A ring magnet at the tail of a motor shaft tells three sensors behind it where the rotor stands. It needs a seat that turns with the shaft at 4,500 rpm and keeps it square.

Measure from the shaft's last shoulder, rearward. The shaft there is 4.03 mm thick up to 2.2, where its chamfer begins; the shoulder is 4.9 mm across. The magnet is 14 mm across and 2 mm thick, is bonded on, and must have its front face at 2.5. A flat on the shaft clocks it, so the seat needn't. The fixed end shield has its rear face at 1.0, with a hole of 9.5 mm round the shaft. The magnet's field should reach the sensors rather than the shield. Dry, warm; 10,000 a year.

The magnet lies behind the shield and the shaft's shoulder inside its hole, so the holder has two diameters. A hub of 7 mm stands on the shoulder and runs in the 9.5 mm hole with 1.25 mm all round. A disc of 14 mm, 1 mm thick, backs the whole magnet and clears the shield by 0.5 mm.

It is steel on purpose: the disc closes the field on the magnet's front side, so less strays into the shield and more comes out toward the sensors. Free-cutting 11SMnPb30 turns cleanly, and the piece is bored, reamed and parted off in one chucking, which keeps the disc square to the bore.

The 4 mm bore is pressed on with 0.03 mm of interference over about 2 mm of length between the chamfers, enough for a part that carries no torque beyond its own inertia.

CAD program (CadQuery, mm):

```python
"""Magnet holder. The steel back of the sensor magnet."""

import cadquery as cq

EDGE = 0.3
HOLDER_BORE = 4
HOLDER_HUB_D = 7
HOLDER_L = 2.5
HOLDER_T = 1
SENSOR_MAGNET = (4, 14, 2)

disc, hub = SENSOR_MAGNET[1], HOLDER_L - HOLDER_T
holder = (
    cq.Workplane("XY")
    .circle(HOLDER_HUB_D / 2)
    .extrude(hub)
    .edges("<Z")
    .chamfer(EDGE)
    .faces(">Z")
    .workplane()
    .circle(disc / 2)
    .extrude(HOLDER_T)
    .faces(">Z")
    .workplane()
    .hole(HOLDER_BORE)
    .faces("<Z")
    .edges(cq.selectors.RadiusNthSelector(0))
    .chamfer(0.2)
)

result = holder
```
